Two toy footballers ride on this foosball rod, which slides ±154.5 mm and turns in plastic bearings of 12.5 mm bore, supported 306.5 mm either side of the table's middle; 40,000 are needed a year. Midway between the figures is the datum: they have 12.2 mm bores and M3 cross screws at ±105 mm, the walls' outer faces are at ±310 mm when the rod is centred, and 41 mm of rod must stay outside the wall at either end of the stroke before the handle's mouth or the capped end. The handle takes in 70 mm of rod and is held by an M3 screw 43 mm from its mouth, at right angles to the figures' screws, and a hand puts 80 N across the rod 51 mm from the mouth or pulls with 150 N.

Each end must reach 310 + 41 + 154.5 = 505.5 mm from the datum. With 70 mm more inside the handle, the rod is 1,081 mm long.

The bores call for a 12 mm rod. Fully drawn, the hand acts 404 mm beyond the bearing's support. A tube with a 2 mm wall in E355 steel sees 238 MPa there. The worst section is the nearest figure's hole, where the stress is 80 × 373 / 86 = 347 MPa if the load lines up with it. Yield is 355 MPa, so a thinner wall won't do, and a load test has to confirm this one.

The figures' holes are 3.2 mm, to clear an M3 screw. The handle's hole is tapped M3 through both walls, so no nut is needed inside the grip. The outer edges have 1 mm chamfers that lead the rod through its bearings. Tubes are cut, drilled and tapped in a jig, polished and chromed.

CAD program (CadQuery, mm):

```python
"""Two man rod. Along z, with the handle's end up."""

import cadquery as cq

WIDTH = 620
PANEL_T = 18
INNER_W = WIDTH - 2 * PANEL_T
ROD_D = 12
ROD_KINDS = {"Two man rod": (2, 210), "Three man rod": (3, 155), "Five man rod": (5, 101)}  # cross holes, their pitch
ROD_SPARE = 41  # bare rod between the wall and the handle at the end of the stroke
ROD_WALL, ROD_HOLE, ROD_CHAMFER = 2, 3.2, 1  # fully drawn, the longest rod yields at 120 N across its handle, or 82 N in line with the holes
BOSS_H = 3.5
BUMPER_L = 16
HANDLE_SEAT = 70
PIN_AT = 43
SHOULDER_W = 26
HANDLE_SCREW = (3, 16, 5.6, 2.4)


def stations(kind):
    count, pitch = ROD_KINDS[kind]
    return [(k - (count - 1) / 2) * pitch for k in range(count)]


def half_stroke(kind, end_piece=SHOULDER_W):
    return INNER_W / 2 - BOSS_H - BUMPER_L - end_piece / 2 - stations(kind)[-1]


def reach(kind):
    """From the middle of the players to the mouth of the handle, and to the tube's end in the cap."""
    return WIDTH / 2 + ROD_SPARE + half_stroke(kind)


kind = "Two man rod"

rod = (
    cq.Workplane("XY", origin=(0, 0, -reach(kind)))
    .circle(ROD_D / 2)
    .extrude(2 * reach(kind) + HANDLE_SEAT)
    .edges("%CIRCLE")
    .chamfer(ROD_CHAMFER)
    .faces(">Z")
    .workplane(origin=(0, 0, 0))
    .hole(ROD_D - 2 * ROD_WALL)
)
cross_holes = (
    cq.Workplane("YZ")
    .pushPoints([(0, z) for z in stations(kind)])
    .circle(ROD_HOLE / 2)
    .extrude(ROD_D, both=True)
)
pin_hole = (
    cq.Workplane("XZ", origin=(0, 0, reach(kind) + PIN_AT))
    .circle(HANDLE_SCREW[0] / 2)
    .extrude(ROD_D, both=True)
)

result = rod.cut(cross_holes).cut(pin_hole)
```
